- Seals a round suction pad against glass, including slightly bowed panes, before any vacuum exists.
- Datum: the pad's axis and the face of its support mat, on which the glass finally rests.
- The pad's plate has a groove in its rim, 228 mm across at the floor, from 6 to 12 mm above the datum. Below the groove the plate is 244 mm across, above it 270 mm. The ring must come off and go on by hand.
- The narrowest pane is 350 mm wide.
- On landing, 98 N presses the pad down. Afterwards the vacuum reaches up to 0.84 bar.
- The vacuum under the pad must reach the sealing edge.
- Sun, dust and damp.
- 400 a year.

With only 98 N to close the first gap, the edge has to be thin and soft. I use EPDM of 50 Shore A, which stands sun and weather, and compression mould it with the parting kept off the sealing face.

The lip is 315 mm across and thins to 0.8 mm. It is moulded free, with its tip 4 mm below the mat, so it touches first and can follow a bow. Bending it flat should take about 60 N, which is to be tested.

The body stays 0.5 mm above the mat's face. If it touched the glass, it could shut the vacuum off from the lip.

A tongue 7.2 mm thick sits in the 6 mm groove, squeezed by 1.2 mm, so it seals without glue. The ring is stretched over the 244 mm edge to fit or change it, and the plate's wider rim backs it from above.

The model, in OpenSCAD:

```openscad
// Sealing ring. Of 50 Shore A. The tip of the lip is at z = 0.

$fn = 360;

LIP_D = 315;
LIP_T = 0.8;
LIP_STAND = 4;
LIP_ROOT_D = 284;
LIP_WAIST = [146, 7];
HEEL_GAP = 0.5;  // the heel stays off the glass, so that the vacuum reaches the lip
PLATE_D = 270;
PLATE_T = 14;
PLATE_RIM = 4;
MAT_T = 2;
GROOVE_D = 228;
GROOVE_W = 6;
HEEL_D = 244;
RING_SQUEEZE = 1.2;
PLATE_Z = LIP_STAND + MAT_T;
PLATE_TOP = PLATE_Z + PLATE_T;

ARC_STEPS = 16;

function unit(v) = v / norm(v);

// A corner of an outline, rounded: the arc at p between its neighbours.
function rad(before, p, after, size) =
    let (
        back = unit(before - p),
        on = unit(after - p),
        half = acos(back * on) / 2,
        centre = p + unit(back + on) * size / sin(half),
        start = p + back * size / tan(half) - centre,
        from = atan2(start[1], start[0]),
        sweep = sign(cross(on, back)) * (180 - 2 * half)
    )
    [for (i = [0 : ARC_STEPS])
        let (a = from + sweep * i / ARC_STEPS)
        centre + size * [cos(a), sin(a)]];

function xy(c) = [c[0], c[1]];

// The face inside an outline; its corners are [radius, height] or [radius, height, rounding].
module outline(corners) {
    n = len(corners);
    polygon([
        for (k = [0 : n - 1])
            let (c = corners[k])
            each len(c) == 2
                ? [c]
                : rad(xy(corners[(k + n - 1) % n]), xy(c), xy(corners[(k + 1) % n]), c[2])
    ]);
}

top = PLATE_TOP - PLATE_RIM;
heel = HEEL_D / 2 + 0.5;
sole = LIP_STAND + HEEL_GAP;
under = top - GROOVE_W - RING_SQUEEZE;

module ring() {
    rotate_extrude()
        outline([
            [GROOVE_D / 2, under],
            [heel, under],
            [heel + 0.5, sole, 1],
            [LIP_ROOT_D / 2, sole, 10],
            [LIP_D / 2 - 1, 0],
            [LIP_D / 2, 0],
            [LIP_D / 2, LIP_T],
            [LIP_WAIST[0], LIP_WAIST[1], 20],
            [PLATE_D / 2 + 2, top, 3],
            [GROOVE_D / 2, top]
        ]);
}

ring();
```
